Two stainless 304 flanges of a vacuum adapter are held apart, and joined gas-tight, by this piece. Air flows through it to a turbo pump that hangs from the lower flange.

Requirements, measured along the axis from the first flange's shoulder:
- Shoulders at 0 and 52 mm, each reaching in to a 97 mm bore.
- Round each shoulder is a socket of 101.9 mm with a 0.4 mm corner radius, 10 mm deep at the first flange and 4 mm at the second.
- Between the sockets, stay inside 114 mm diameter, where washers begin.
- Clear bore: at least 90 mm.
- A seizing pump rotor twists it with 3 kN m. The pump weighs 200 N.
- 1 bar outside, vacuum inside; -20 to 150 °C.
- The joints may leave no crevice open to the bore, and no knife edge nearby may be overheated.
- Yearly need: 200.

Standard 4 inch tube, 101.6 mm outside, drops into the sockets with 0.15 mm all round. That is at nominal size: trade tube may run 0.38 mm over, too big for the sockets, so measure each length before sawing and take none that is over 101.8 mm at any point. It is 304 like the flanges, so it can be welded to them without filler. It is sawn and faced to 52 mm, with square ends that close on both shoulders.

The twist sets the wall. At 2.1 mm, less a 0.3 mm end chamfer, shear is 110 MPa against a yield of about 118 at room temperature. Trade tube may be 10% thinner, which would bring 124 MPa and a lasting twist, so refuse any wall under 2.0 mm, where shear is 116 MPa. A 1.65 mm wall would see 144 MPa. A 3.05 mm wall would also hold in a 150 °C bake, where this one would stay twisted, but it needs far more welding heat. Outside pressure is no issue: collapse is at about 37 bar.

The outer edges are chamfered to clear the sockets' corner radius. The inner edges stay sharp, because the weld runs there, from the bore, and needs a closed joint to melt.

CAD program (CadQuery, mm):

```python
"""Tube. The bore's edges stay square, for welding without filler."""

import cadquery as cq

LENGTH = 70  # of the whole adapter, between the flanges' outer faces
TUBE_D = 101.6
TUBE_WALL = 2.1
TUBE_CHAMFER = 0.3  # clears the socket's corner
CF_SETBACK = 10  # face to the tube's shoulder under the weld
ISO_SETBACK = 8  # face to the tube's shoulder under the weld
TUBE_BORE = TUBE_D - 2 * TUBE_WALL
TUBE_L = LENGTH - CF_SETBACK - ISO_SETBACK

result = (
    cq.Workplane("XY")
    .circle(TUBE_D / 2)
    .extrude(TUBE_L)
    .faces("<Z or >Z")
    .edges()
    .chamfer(TUBE_CHAMFER)
    .cut(cq.Workplane("XY").circle(TUBE_BORE / 2).extrude(TUBE_L))
)
```
